A thruster's motor runs flooded in sea water, and its rotor needs a shaft that keeps it centred and holds it in place when thrust reverses, up to 25 N; the propeller is screwed to the rotor's hub, so drive torque does not pass through the shaft. Taking the hub's outer face as zero, the hub has a 4.00 mm bore 6 mm long, two 4.00 mm polymer sleeves occupy 6.25 to 10.25 and 33.25 to 37.25 mm, and a 0.8 mm thrust washer follows with 0.25 mm of play. Outside the hub the propeller offers a 4.2 mm hole through 2.5 mm, widened to 7.6 mm for the 0.9 mm next to the hub, and retaining clips to DIN 6799 for a 3.2 mm groove are at hand; the yearly need is 18,000.

Stainless 316 stands up to sea water without plating that the sleeves would wear off. The bar is turned, then both diameters are ground, because the fits differ by only 0.09 mm. The running part is 3.94 mm, which gives 0.06 mm in the sleeves for a film of water. The hub's end is 4.03 mm, a 0.03 mm press fit.

Two grooves, 3.2 mm across and 0.7 mm wide, take the clips. One lies just outside the hub, which is pressed home against its clip and so can't creep off in reverse. The other lies beyond the thrust washer and holds the rotor in. At a groove, 25 N over 8 mm² is only 3 MPa.

The shaft is 43 mm long. Its end lies flush in the propeller's hole and centres it within 0.1 mm. Chamfers lead it into the hub and sleeves.

CAD program (FreeCAD, mm):

```python
"""Shaft, along z. The hub's outer face, the brief's zero, lies at z = 20, and the sleeves lie above it."""

import FreeCAD as App
import Part
from FreeCAD import Vector

POD_DECK = (54, 56.5)
SLEEVE = (4, 5.5, 4, 9.5, 0.75)  # flanged polymer sleeve: bore, outside, length, flange, its thickness
BELL_Z = (20, 26)
END_PLAY = 0.25
SHAFT_D = 3.94
SHAFT_PRESS_D = 4.03
SHAFT_Z = (17.5, 60.5)
CLIP_GROOVE = (3.2, 0.7)
CLIP_Z = POD_DECK[1] + SLEEVE[4] + END_PLAY + 0.8
BELL_CLIP_Z = BELL_Z[0] - CLIP_GROOVE[1]  # the hub, from BELL_Z[0] to BELL_Z[1], is pressed home against this clip
SHAFT_PROFILE = [(0, SHAFT_Z[0]), (SHAFT_PRESS_D / 2 - 0.3, SHAFT_Z[0]), (SHAFT_PRESS_D / 2, SHAFT_Z[0] + 0.3), (SHAFT_PRESS_D / 2, BELL_Z[1] - 0.4), (SHAFT_D / 2, BELL_Z[1]),
                 (SHAFT_D / 2, SHAFT_Z[1] - 0.4), (SHAFT_D / 2 - 0.4, SHAFT_Z[1]), (0, SHAFT_Z[1])]

points = [Vector(x, 0, z) for x, z in SHAFT_PROFILE]
profile = Part.Face(Part.makePolygon(points + points[:1]))
shaft = profile.revolve(Vector(0, 0, 0), Vector(0, 0, 1), 360)

for z in (CLIP_Z, BELL_CLIP_Z):
    base = Vector(0, 0, z)
    ring = Part.makeCylinder(CLIP_GROOVE[0] / 2 + 1, CLIP_GROOVE[1], base)
    ring = ring.cut(Part.makeCylinder(CLIP_GROOVE[0] / 2, CLIP_GROOVE[1], base))
    shaft = shaft.cut(ring)

result = shaft
Part.show(result)
```
